- A cover over a lit rocker switch, so that a knock cannot work it. The lamp must stay visible.
- Datum: hinge axis along y, 2 mm above the panel; the switch lies toward -x.
- Rails: inner faces 24 mm apart, 4 mm high. Each has a 2 mm hole on the hinge axis and another at x = -28.5, same height. Above the hinge hole, a groove 2 mm wide slopes from 0.6 mm deep at the rail's top to nothing 0.9 mm lower.
- Panel: solid except for a well from x = -2.2 to -28.8.
- Rocker: its raised end, at x = -6 or -25, stands 1.4 mm above the panel.
- A neighbouring plug may reach x = -34.5.
- Press: 30 N anywhere on top, without touching the rocker.
- Motion: opened by one finger, clear of the rocker; a plate level with the panel lies beyond the hinge.
- Indoors, up to 50 °C; 30,000 needed yearly.

Seeing the lamp and springing past a catch both point to clear polycarbonate, injection moulded and parted through its pivot pips.

The top is a 1.6 mm plate with its underside 0.6 mm above the rocker. Two cross lips stand on the panel just outside the well, 27.9 mm apart, so a press bypasses the pips. With 30 N at mid-span, the plate sinks 30 x 4.6 x (3 x 27.9² - 4 x 4.6²) / (48 x 2350 x 6.6) = 0.4 mm over the rocker's raised end; a press at its edge is to be tested.

At the free end, slits turn the side bars into fingers 1.2 mm thick. Their catches bite 0.4 mm into the rail holes. The strain is 1.5 x 1.2 x 0.4 / 8.5² = 1.0%, which suits repeated use. I estimate 7 N to lift it, to be tested.

The pips sit on the stiff ends of the bars. They span 25.2 mm, so one is seated first; the other then overlaps its rail by 0.45 mm and is pressed down the groove while the rail gives, which is to be tested. A finger tab reaches to x = -33.5, 1 mm short of the widest plug.

CAD program (FreeCAD, mm):

```python
"""Guard. Hinged about y on two pips at the stiff ends of its side bars. Their other ends are spring fingers with the catches."""

import FreeCAD as App
import Part
from FreeCAD import Vector

SEAM = 0.2
WELL_W = 24
GUARD_L = 30.5
GUARD_T = 1.6
HINGE_Z = 2
GRIP_W = 15
GRIP_L = 3
GUARD_PLAY, FINGER_T, FINGER_L, SLIT, CATCH_X, CATCH_GRIP = 0.15, 1.2, 10.5, 1, -28.5, 0.4
PIP_D = 1.8
PIP_GRIP = 0.6
GUARD_W = WELL_W - 2 * GUARD_PLAY
INNER_W = GUARD_W - 2 * FINGER_T

y0 = -GUARD_W / 2
outline = Part.makePolygon([
    Vector(0, y0, GUARD_T),
    Vector(-GUARD_L, y0, GUARD_T),
    Vector(-GUARD_L, y0, -GUARD_T),
    Vector(0, y0, -GUARD_T),
])
nose = Part.Arc(Vector(0, y0, -GUARD_T), Vector(GUARD_T, y0, 0), Vector(0, y0, GUARD_T))
profile = Part.Wire(outline.Edges + [nose.toShape()])
guard = Part.Face(profile).extrude(Vector(0, GUARD_W, 0))
guard = guard.cut(
    Part.makeBox(2 * GUARD_L, INNER_W, GUARD_T, Vector(-GUARD_L, -INNER_W / 2, -GUARD_T))
)
lips = [  # two lips take a press off the pips
    Part.makeBox(FINGER_T, INNER_W, HINGE_Z, Vector(x, -INNER_W / 2, -HINGE_Z))
    for x in (-GUARD_L, -SEAM - FINGER_T)
]
slits = [
    Part.makeBox(2 * FINGER_L, SLIT, 2 * HINGE_Z, Vector(-GUARD_L - FINGER_L, y, -HINGE_Z))
    for y in (-INNER_W / 2, INNER_W / 2 - SLIT)
]
grip_start = Vector(-GUARD_L, GRIP_W / 2, 0)
grip_end = Vector(-GUARD_L, -GRIP_W / 2, 0)
grip_wire = Part.Wire([
    Part.Arc(grip_start, Vector(-GUARD_L - GRIP_L, 0, 0), grip_end).toShape(),
    Part.LineSegment(grip_end, grip_start).toShape(),
])
grip = Part.Face(grip_wire).extrude(Vector(0, 0, GUARD_T))
guard = guard.multiFuse(lips).cut(slits).fuse(grip)

for side in (1, -1):
    outward = Vector(0, side, 0)
    pip = Part.makeCylinder(
        PIP_D / 2, GUARD_PLAY + PIP_GRIP, Vector(0, side * GUARD_W / 2, 0), outward
    )
    catch = Part.makeCone(
        PIP_D / 2 + GUARD_PLAY,
        PIP_D / 2 - CATCH_GRIP,
        GUARD_PLAY + CATCH_GRIP,
        Vector(CATCH_X, side * GUARD_W / 2, 0),
        outward,
    )
    guard = guard.multiFuse([pip, catch])

result = guard.removeSplitter()
Part.show(result)
```
